- The barrel of a servo motor: it holds the wound stator, sheds its heat (about 160 W) and joins the end pieces.
- Datum: front face. The rear joint lies at 171.
- Stator: 165.25 outside when cold, from 34 to 134. It must not turn under 67 N m, even at 100 °C.
- Front flange: spigot 165, 7 long. Rear plate: spigot 161, 7 long. Both have O-rings.
- At each end, eight M8 screws enter by up to 17 mm at (±46, ±80) and (±80, ±46).
- On top, a connector pedestal 48 wide and 44 long is centred at 150, with four M4 screws on a 32 square and leads passing through its middle.
- Outside: no wider than the front flange, 180 square. Four M12 screws on a 200 circle go in at its corners from behind. Water jets reach it.
- Yearly need: 3,000.

Grooves, flat faces and screw ports all run lengthwise, so an extrusion in 6063-T6 gives them in one step. It is then sawn and bored from 159 mm.

The seat is bored to 165 and the housing shrunk on hot. The 0.25 mm of grip stresses the wall to about 0.25/165 x 69 GPa = 105 MPa; at 100 °C some 0.1 mm is left, enough for over 1,000 N m. Behind the stack the bore steps down to 161, which gives the stator a 2 mm shoulder to stop on.

The section is a cross: its arms hold the M8 threads, 5.8 mm from the bore, and its corners leave room for the mounting screws. Grooves up to 7 mm deep add cooling surface. The top keeps a plain band 48 mm wide for the pedestal's gasket. The pedestal's threads are 6.5 mm deep and blind: the front pair ends about 0.8 mm short of the bore, which keeps the housing sealed.

The model, in FreeCAD:

```python
"""Stator housing."""

import FreeCAD as App
import Part
from FreeCAD import Vector
from math import radians, sin, tan

FRAME = 180
HALF = FRAME / 2
FLANGE_T = 18
HOUSING_L = 171
ARM, NOTCH = 59.5, 8.5  # half the width of the section's arms, and the bevel between them
GROOVE_W, GROOVE_FIRST, GROOVE_PITCH = 3.6, 13.2, 6.4
GROOVE_DEPTHS = (1.5, 3, 5, 7, 2.5, 2.5, 2.5)
FLANK_GROOVES, FLANK_DEPTH = (76, 82.5), 2.5
TIE_X, TIE_Y = 46, 80
TIES = [(sx * a, sy * b) for a, b in ((TIE_X, TIE_Y), (TIE_Y, TIE_X)) for sx in (1, -1) for sy in (1, -1)]
TIE_D = 8
TIE_CORE = 6.8
TIE_TAP = 20
AT_POWER = 168
LEAD_HOLE = 24
POWER_SOCKET = dict(flange=40, pitch=32, screw=4, shell=34, height=17, body=27, pins=4)
STATOR_D = 165
STACK_L = 100
AT_STACK = 52
REAR_BORE = 161
RING_LEAD = 1
UP = Vector(0, 0, 1)
INWARD = Vector(0, -1, 0)  # from the motor's top down to the axis


def slope(length, angle):
    return length * tan(radians(angle))


def square_of(pitch):
    return [(a * pitch / 2, b * pitch / 2) for a in (-1, 1) for b in (-1, 1)]


def outline(points):
    """A polygon; the third number rounds that corner."""
    corners = [Vector(x, y, 0) for x, y, r in points]
    arcs = []
    for i, (x, y, r) in enumerate(points):
        p = corners[i]
        u = (corners[i - 1] - p).normalize()
        v = (corners[(i + 1) % len(corners)] - p).normalize()
        half_angle = u.getAngle(v) / 2
        reach = r / tan(half_angle)
        middle = p + (u + v).normalize() * (r / sin(half_angle) - r)
        arcs.append((p + u * reach, middle, p + v * reach))
    edges = []
    for i, (start, middle, end) in enumerate(arcs):
        edges.append(Part.Arc(start, middle, end).toShape())
        edges.append(Part.LineSegment(end, arcs[(i + 1) % len(arcs)][0]).toShape())
    return Part.Face(Part.Wire(edges))


def turned(points):
    """Revolves a half section, given as (radius, z), about the z axis."""
    profile = Part.makePolygon([Vector(r, 0, z) for r, z in points + points[:1]])
    return Part.Face(profile).revolve(Vector(0, 0, 0), UP, 360)


def rods(d, length, at, direction=UP):
    return [Part.makeCylinder(d / 2, length, p, direction) for p in at]


def tap_drill(d):
    return round(d - THREAD_PITCH[d], 1)


def drill_depth(d, thread):
    """Depth at full diameter of the core hole under a blind thread."""
    return thread + 1.6 * THREAD_PITCH[d]


def tapped(body, d, thread, at, direction):
    """Blind tapped holes that enter along the direction."""
    core, depth = tap_drill(d), drill_depth(d, thread)
    body = body.cut(rods(d, thread, at, direction))
    body = body.cut(rods(core, depth, at, direction))
    return body.cut([Part.makeCone(core / 2, 0, slope(core / 2, 20), p + direction * depth, direction) for p in at])


THREAD_PITCH = {3: 0.5, 4: 0.7, 5: 0.8, 6: 1, 8: 1.25}


def cross_points():
    quarter = [(HALF, ARM, 1), (ARM + NOTCH, ARM, 2), (ARM, ARM + NOTCH, 2), (ARM, HALF, 1)]
    return [(x * c - y * s, x * s + y * c, r) for c, s in ((1, 0), (0, 1), (-1, 0), (0, -1)) for x, y, r in quarter]


def groove(x, y, width, height):
    a, b = width / 2, height / 2
    face = outline([(x - a, y - b, 0.6), (x + a, y - b, 0.6), (x + a, y + b, 0.6), (x - a, y + b, 0.6)])
    return face.extrude(Vector(0, 0, HOUSING_L))


def extrusion():
    """The extrusion: a cross with cooling grooves and eight screw ports. The top keeps a wider plain band for the sockets."""
    grooves = []
    for side in range(4):
        cuts = []
        for k, depth in enumerate(GROOVE_DEPTHS):
            if side == 0 and k < 2:
                continue
            cuts += [groove(s * (GROOVE_FIRST + k * GROOVE_PITCH), HALF, GROOVE_W, 2 * depth) for s in (-1, 1)]
        cuts += [groove(s * ARM, y, 2 * FLANK_DEPTH, GROOVE_W) for s in (-1, 1) for y in FLANK_GROOVES]
        for cut in cuts:
            cut.rotate(Vector(0, 0, 0), UP, 90 * side)
        grooves += cuts
    body = outline(cross_points()).extrude(Vector(0, 0, HOUSING_L))
    body = body.cut(grooves)
    return body.cut(rods(TIE_CORE, HOUSING_L, [Vector(x, y, 0) for x, y in TIES]))


STATOR_SEAT_L = AT_STACK + STACK_L - FLANGE_T
PEDESTAL_TAP = 6.5

front, rear = STATOR_D / 2, REAR_BORE / 2
housing = extrusion()
# the stator's seat, with a shoulder to stop on
housing = housing.cut(turned([(0, 0), (front + RING_LEAD, 0), (front, RING_LEAD), (front, STATOR_SEAT_L), (rear, STATOR_SEAT_L),
                              (rear, HOUSING_L - RING_LEAD), (rear + RING_LEAD, HOUSING_L), (0, HOUSING_L)]))
for z in (0, HOUSING_L - TIE_TAP):
    housing = housing.cut(rods(TIE_D, TIE_TAP, [Vector(x, y, z) for x, y in TIES]))
top = Vector(0, HALF, AT_POWER - FLANGE_T)
housing = housing.cut(rods(LEAD_HOLE, HALF / 2, [top], INWARD))
screws = [top + Vector(x, 0, z) for x, z in square_of(POWER_SOCKET["pitch"])]
housing = tapped(housing, 4, PEDESTAL_TAP, screws, INWARD)

result = housing.removeSplitter()
Part.show(result)
```
